The outer arm of a small underwater digger is a welded box. This part is the box's rear wall.

Datum: the elbow pin; x forward, z up, with the arm hanging.

- Two side plates stand 68 mm apart. Their rear edge runs from a 33 mm radius round the elbow to a corner at (41, -133), then to a 37 mm radius round the wrist pin at (139, -668).
- Cross bosses, 45 mm in diameter, go through both side plates at the elbow, at (136, -578) and at the wrist, and stand 2.5 mm out on each side. All must stay reachable for welding.
- Load: up to 44 kN along the wall, pull or push, when the arm digs at relief pressure.
- The box floods and must drain.
- 20 a year, in silt and fresh water.

Following the side plates' edge takes one shallow bend, so this is a 68 mm strip of 5 mm S355, laser-cut and folded 15° on the brake with a 10 mm inside radius. Two flat pieces would put a weld across a loaded wall.

The section is 68 x 5 = 340 mm², and 44 kN gives 129 MPa. Between its two welded edges the strip is less than 14 thicknesses wide, so it won't buckle first.

Its outer face runs from (14, -52) through (47, -135) to (104, -633). Below the bend that is about 6 mm inside the plates' edge, which leaves a ledge for a fillet weld. The middle boss is about 10 mm from the inner face, too close for a torch, so it is welded from outside the side plates, where its ends stand out. Both ends stop short of the elbow and wrist bosses, so a torch can get round them and water runs out.

The part in CadQuery (millimetres):

```python
"""Stick rear."""

import math
import cadquery as cq

ELBOW_PIN = (1112, 1138)
ARM_WEB = 5
WEB_BEND = 10
STICK_IN = 34
STICK_REAR = [(1126, 1086), (1159, 1003), (1216, 505)]


def polar(at, length, degrees):
    return (at[0] + length * math.cos(math.radians(degrees)), at[1] + length * math.sin(math.radians(degrees)))


def slope(a, b):
    return math.degrees(math.atan2(b[1] - a[1], b[0] - a[0]))


def rel(point, origin):
    return (point[0] - origin[0], point[1] - origin[1])


# corners (x, z) of one face, with the metal to the left of the way they run
top, inner, bottom = [rel(c, ELBOW_PIN) for c in STICK_REAR]
upper, lower = slope(top, inner), slope(inner, bottom)
miter = ARM_WEB / math.cos(math.radians(lower - upper) / 2)
outer = polar(inner, miter, (upper + lower) / 2 + 90)

result = (
    cq.Workplane("XZ", origin=(0, STICK_IN, 0))
    .polyline([top, inner, bottom, polar(bottom, ARM_WEB, lower + 90), outer, polar(top, ARM_WEB, upper + 90)])
    .close()
    .extrude(2 * STICK_IN)
    .edges("|Y")
    .edges(cq.selectors.NearestToPointSelector((inner[0], 0, inner[1])))
    .fillet(WEB_BEND)
    .edges("|Y")
    .edges(cq.selectors.NearestToPointSelector((outer[0], 0, outer[1])))
    .fillet(WEB_BEND + ARM_WEB)
)
```
